- Side plate of a probe carriage that rolls on steel. It carries one wheel and hangs the carriage on a rod.
- Datum: the point on the steel under the probe; x along the plate, y up. The plate lies on the side of the probe's guide block.
- Guide block: x −14 to 14, y 21.5 to 35; it can be tapped.
- Rod: at (0, 50), in a plain bush 9 mm outside, pressed in.
- Wheel: 42 mm across, on an 8 mm pin pressed into the plate; its middle runs 10.2 mm from the block's side.
- The carriage's two wheels must stand at opposite ends.
- A fixed 5 mm bar runs across the carriage, at (19, 48) on one plate and at (−19, 48) on the other. It must limit tilt to 4° each way.
- Probe clamp: beside the plate that has the bar at (−19, 48), its heel reaches x 15, and x 15.36 in a rounded corner at the plate's inner face, at y 4 to 11 on flat steel. It moves 3 mm up and 1 mm down with the probe. The plate's edge must clear it, and stop it if the probe turns.
- Load: about 11 N on the wheels. Weld beads of 3 mm pass below.
- Couplant water. 80 a year.

The wheels stand at opposite ends, so one shape can serve both sides if the second plate is turned round. That halves the set-ups and spares.

It is 6 mm 6061, milled to an outline 57 mm long and 49 mm high. The pin's 8 mm hole is at (31, 21): half the wheel's diameter up, and far enough out to put the two axles 62 mm apart. All but a 0.3 mm lead-in is press length for the pin, 5.7 mm, which the wheel loads from one side. The lower edge is at 8 mm, well over a weld bead. The slanting edge above it stands 1.0 mm along x from the rounded corner of the clamp's heel on flat steel, and 0.3 mm with the probe fully up, so it clears the heel and stops it if the probe turns.

The rod's bush goes into a 9 mm hole at (0, 50). Round the fixed bar I cut a 7.7 mm hole. The 1.35 mm of play, at 19.1 mm from the rod, allows 4°. On the plate that is turned round, this hole stays empty, and the bar passes 2.5 mm off the plate's end.

Two countersunk M3 screws, 19 mm apart, hold the plate to the block with their heads below the surface, clear of the wheel. Their countersinks are 7.1 mm across. At 21 mm apart, the one by the plate's end would break out of it by 0.06 mm and leave a sharp lip; 19 mm leaves 0.9 mm of metal. I ask the block's designer to tap its M3 holes to match, at x ±9.5 and y 28.

The part in build123d (millimetres):

```python
"""Carriage side. Both sides are this piece, one turned round, so that one wheel runs ahead of the probe and one behind it."""

from build123d import *

UP = (0, 0, 1)
DOWN = (0, 0, -1)
SIDES = (-1, 1)
HANGING = (Align.CENTER, Align.CENTER, Align.MAX)
CLEARANCE = {2: 2.4, 2.5: 2.9, 3: 3.4, 4: 4.5, 5: 5.5}  # ISO 273, medium
SINK = 2.24
SUNK = 0.2
LEAD = 0.3  # lead-in of bores
PIVOT_Z = 46
HANGER = (70, 4)
STOP_BAR = (51, 2)
HANGER_Z = PIVOT_Z + HANGER[1]
GUIDE_Z = 21.5
SIDE_T = 6
SIDE_OUTLINE = [(-14, GUIDE_Z), (14, GUIDE_Z), (17, 8), (43, 8), (43, 28), (25, 54), (7, 57), (-14, 57)]
SIDE_SCREWS, STOP_HOLE = [(s * 9.5, 28) for s in SIDES], 7.7  # the countersinks stay 0.9 inside the plate's end
CASTER_Y = 31
TYRE_BORE = 30
TYRE_CORD = 6
CASTER_Z = TYRE_BORE / 2 + TYRE_CORD
PIN_D = 8
BUSH_D = 9


def at(points, z):
    return [(x, y, z) for x, y in points]


def facing(point, out):
    """A place whose z axis points out of the work."""
    return Location(Plane(point, z_dir=out))


def hole(points, out, d, depth, lead=0):
    with Locations(*[facing(p, out) for p in points]):
        Cylinder(d / 2, depth, align=HANGING, mode=Mode.SUBTRACT)
        if lead:
            Cone(d / 2, d / 2 + lead, lead, align=HANGING, mode=Mode.SUBTRACT)


def countersunk(points, out, size, depth, sunk=SUNK):
    hole(points, out, CLEARANCE[size], depth, lead=(SINK * size - CLEARANCE[size]) / 2 + sunk)


with BuildPart() as side:
    with BuildSketch() as outline:
        Polygon(*SIDE_OUTLINE, align=None)
        fillet([v for v in outline.vertices() if v.Y > GUIDE_Z + 1 or (v.X > 0 and v.Y > GUIDE_Z - 1)], 5)
    extrude(amount=SIDE_T)
    hole([(CASTER_Y, CASTER_Z, 0)], DOWN, PIN_D, SIDE_T, LEAD)
    hole([(0, HANGER_Z, SIDE_T)], UP, BUSH_D, SIDE_T, LEAD)
    hole([(HANGER[0] - STOP_BAR[0], PIVOT_Z + STOP_BAR[1], SIDE_T)], UP, STOP_HOLE, SIDE_T)
    countersunk(at(SIDE_SCREWS, SIDE_T), UP, 3, SIDE_T)

result = side.part
```
